Inside a walking toy, one piece turns about the upright spine axis and ties legs, arms and head together: when one leg goes forward the other goes back, the head turns and the arms swing.

Heights are from the hip axis, sideways from the spine axis:
- Leg forks: slots 6.2 mm wide, 24 mm left and right, 22 mm up.
- Arm forks: slots 4.2 mm wide, 27.7 mm left and right, 64.6 mm up.
- Pelvis bearing: an 8.25 mm bore, 3.1 mm long, top face 18.7 mm up. It is split and closes round the piece.
- Head: its halves clamp a 3 mm thickness, with a 2.3 mm screw 108 mm up. The neck's bore is 12.8 mm, shared with two thin wires.
- Turn: 11 degrees each way, about 900 times on each charge, so 90,000 times in a hundred charges, without service.
- Worst load: a child pushes both feet the same way, which puts 282 N fore or aft on each leg fork at once.
- 100,000 a year.

The leg forks decide this part. At 282 N each, a bar of constant width would be heavy at its tips or weak at the spine. This one is 3.6 mm thick and tapers: 13.6 mm wide at 3.5 mm from the axis, 10.4 at 12 and 7.4 at 18. At all three the stress is about 52 MPa, for example 282 × 12 / (3.6 × 10.4² / 6). It peaks at about 57 MPa close to the axis. Acetal yields near 65 MPa, and runs dry in the bearing; wear in the forks, which are acetal too, is to be tested.

Balls of 6 and 4 mm end the bars, since the forks tilt as they swing.

The journal is 8 mm across, with a shoulder above the bearing and an 11 mm collar below, so the closed pelvis holds it both ways. It is a cross of ribs about 3 mm thick, not a solid plug that would sink.

The spine is 7 × 3 mm and passes the neck beside the wires. Ribs stiffen it below the neck. Everything draws fore and aft from a mould parted along the middle.

CAD program (CadQuery, mm):

```python
"""Rocker. The upright rocker that ties legs, arms and head together. Its lower bar takes a push on both legs at once.
Origin on the spine axis at the floor, 160 mm below the hip axis; z is up."""

import cadquery as cq
import math

PLAY = 0.25
CLEAR_D = 2.6


def both(half):
    """A whole outline from its +x half."""
    return [*half, *((-u, v) for u, v in reversed(half))]


def polar(r, angle, about=(0, 0)):
    return about[0] + r * math.cos(math.radians(angle)), about[1] + r * math.sin(math.radians(angle))


SHOULDER_AT, SHOULDER_RISE = (43.8, 0, 243), 8
TONGUE_SCREW = (0, 268)
PELVIS_TOP = 178.7
ROCKER_T = 3
ROCKER_W = 7
BALL_D = 4
PIVOT_D, PIVOT_L, PIVOT_RIB, COLLAR_D, COLLAR_T = 8, 3.1, 3.2, 11, 1.5  # the rocker's journal, captive in the pelvis
HIP_BALL, HIP_BALL_D, HIP_BAR_T = (24, 182), 6, 3.6  # x and z of the rocker's lower balls
HIP_BAR = [(3.5, 6.8), (12, 5.2), (18, 3.7), (21, 2.65), (22, 2.2), (23.5, 2)]
CRANK_X = -18.5
CRANK_R = 16
ARM_BALL = polar(CRANK_R, SHOULDER_RISE - 90, polar(CRANK_X, SHOULDER_RISE, SHOULDER_AT[::2]))

half, (x, z), (arm_x, arm_z) = ROCKER_W / 2, HIP_BALL, ARM_BALL
top, low, r, rim = PELVIS_TOP, PELVIS_TOP - PIVOT_L - PLAY, PIVOT_D / 2, COLLAR_D / 2

# upright plate with the arms and the tongue screw's hole
upper = [(half, arm_z - 2.4), (arm_x - 1, arm_z - 1.1), (arm_x - 1, arm_z + 1.1), (half + 4, arm_z + 3), (half, arm_z + 7)]
outline = both([
    (half + 6, z), (half + 6, z + 1.5), (half, z + 7),
    *upper,
    (half, TONGUE_SCREW[1] + 2), (half - 1.5, TONGUE_SCREW[1] + 3.5),
])
plate = (
    cq.Workplane("XZ", origin=(0, ROCKER_T / 2, 0))
    .polyline(outline).close()
    .moveTo(*TONGUE_SCREW).circle(CLEAR_D / 2)
    .extrude(ROCKER_T)
)

# stiffening ribs
rib = (
    cq.Workplane("XZ", origin=(0, -1, (z + 251) / 2))
    .rect(1.8, 251 - z)
    .extrude(3, taper=math.degrees(math.atan(0.1 / 3)))
)

# lower bar and its balls, drafted to both sides of the middle plane
thick = HIP_BAR_T / 2
thin = thick - 8 * math.tan(math.radians(0.6))
slab = (
    cq.Workplane("YZ", origin=(-x - 5, 0, z))
    .polyline([(-8, -thin), (0, -thick), (8, -thin), (8, thin), (0, thick), (-8, thin)]).close()
    .extrude(2 * (x + 5))
)
hip_ball = cq.Workplane("XY", origin=(-x, 0, z)).sphere(HIP_BALL_D / 2)
bar = (
    cq.Workplane("XY", origin=(0, 0, z - 3))
    .polyline(both([*((u, -w) for u, w in HIP_BAR), *reversed(HIP_BAR)])).close()
    .extrude(6)
    .union(hip_ball)
    .union(hip_ball.mirror("YZ"))
    .intersect(slab)
)

# journal, and its shoulder on the pelvis
cross = [
    cq.Workplane("XY", origin=(0, 0, low - 0.5))
    .polyline(both([(w - 0.05, -depth), (w, 0), (w - 0.05, depth)])).close()
    .extrude(z - 1 - (low - 0.5))
    for w, depth in ((PIVOT_RIB / 2, COLLAR_D / 2 + 0.2), (COLLAR_D / 2 + 0.2, ROCKER_T / 2 - 0.1))
]
envelope = (
    cq.Workplane("XZ")
    .polyline([(0, low - 1), (r, low - 1), (r, top + 0.02), (rim, top + 0.08), (rim, z), (0, z)]).close()
    .revolve(360, (0, 0), (0, 1))
    .rotate((0, 0, 0), (0, 0, 1), 45)
)
journal = cross[0].union(cross[1]).intersect(envelope)

# collar
collar = (
    cq.Workplane("XZ")
    .polyline([(0, low), (rim, low - 0.06), (rim, low - COLLAR_T), (0, low - COLLAR_T - 0.06)]).close()
    .revolve(360, (0, 0), (0, 1))
)

arm_ball = cq.Workplane("XY", origin=(arm_x, 0, arm_z)).sphere(BALL_D / 2)

result = (
    plate
    .union(rib)
    .union(rib.mirror("XZ"))
    .union(bar)
    .union(journal)
    .union(collar)
    .union(arm_ball)
    .union(arm_ball.mirror("YZ"))
)
```
